- Part of a small robot's hollow head: it closes the upper rear and ties the two cheeks together.
- Datum: neck axis at the neck's seat; x left, y back, z up.
- Cheeks: inner faces at x = ±16.5, rear edges at y = 16 down to z = 45, from where they slope forward, to y = 14 at z = 41; top edges at z = 55. An M2.5 screw, 5 mm long, comes through each from outside at y = 8, z = 46; its tip reaches x = ±13.
- Inside the head stands the neck bracket, 24 mm wide, reaching back to y = 8 and up to z = 51.5. Nothing may touch it.
- It is fitted from above, after the head is on.
- Load: only the knocks of a 2 kg robot falling on a floor.
- Make 500 a year.

Two cheeks 33 mm apart, each with a screw from outside, call for a shallow channel: a rear wall with a flange forward on either side. It is 1.5 mm 5052-H32, laser-cut and bent twice.

The screws need threads inside, in a space too tight for loose nuts, so each flange has a clinch nut. The nut stands 1.5 mm inward and the screw's tip 0.5 mm further, which leaves 1 mm to the neck bracket; a longer screw would use that up. The nut also needs 5 mm to the nearest edges. That ends the flanges at y = 3 and the lower edge at z = 41.

The rear wall lies flush with the cheeks' rear edges down to z = 45; below that they slope away, and its lower edge stands 2 mm behind them. Its top is level with theirs at z = 55. With both screws in, the open ends of the cheeks can no longer spread or fold when the head hits the floor.

CAD program (FreeCAD, mm):

```python
"""Head back."""

import FreeCAD as App
import Part
from FreeCAD import Vector

SHEET = 1.5
CLINCH_HOLE = 4.2
CLINCH_EDGE = 5
HEAD_HALF = 18
HEAD_BACK = 16
HEAD_TOP = 55
HEAD_BACK_SCREW = (8, 46)


def block(half, front, back, foot, top, radius):
    """A block centred on x = 0, with its two upright edges at the back rounded."""
    box = Part.makeBox(2 * half, back - front, top - foot, Vector(-half, front, foot))
    corners = [e for e in box.Edges
               if abs(e.CenterOfMass.y - back) < 1e-4 and abs(abs(e.CenterOfMass.x) - half) < 1e-4]
    return box.makeFillet(radius, corners)


side, (front, foot) = HEAD_HALF - SHEET, (v - CLINCH_EDGE for v in HEAD_BACK_SCREW)
outer = block(side, front, HEAD_BACK, foot, HEAD_TOP, 2 * SHEET)
inner = block(side - SHEET, front - 1, HEAD_BACK - SHEET, foot - 1, HEAD_TOP + 1, SHEET)
back = outer.cut(inner)

y, z = HEAD_BACK_SCREW
back = back.cut(Part.makeCylinder(CLINCH_HOLE / 2, 2 * side + 2, Vector(-side - 1, y, z), Vector(1, 0, 0)))

result = back
Part.show(result)
```
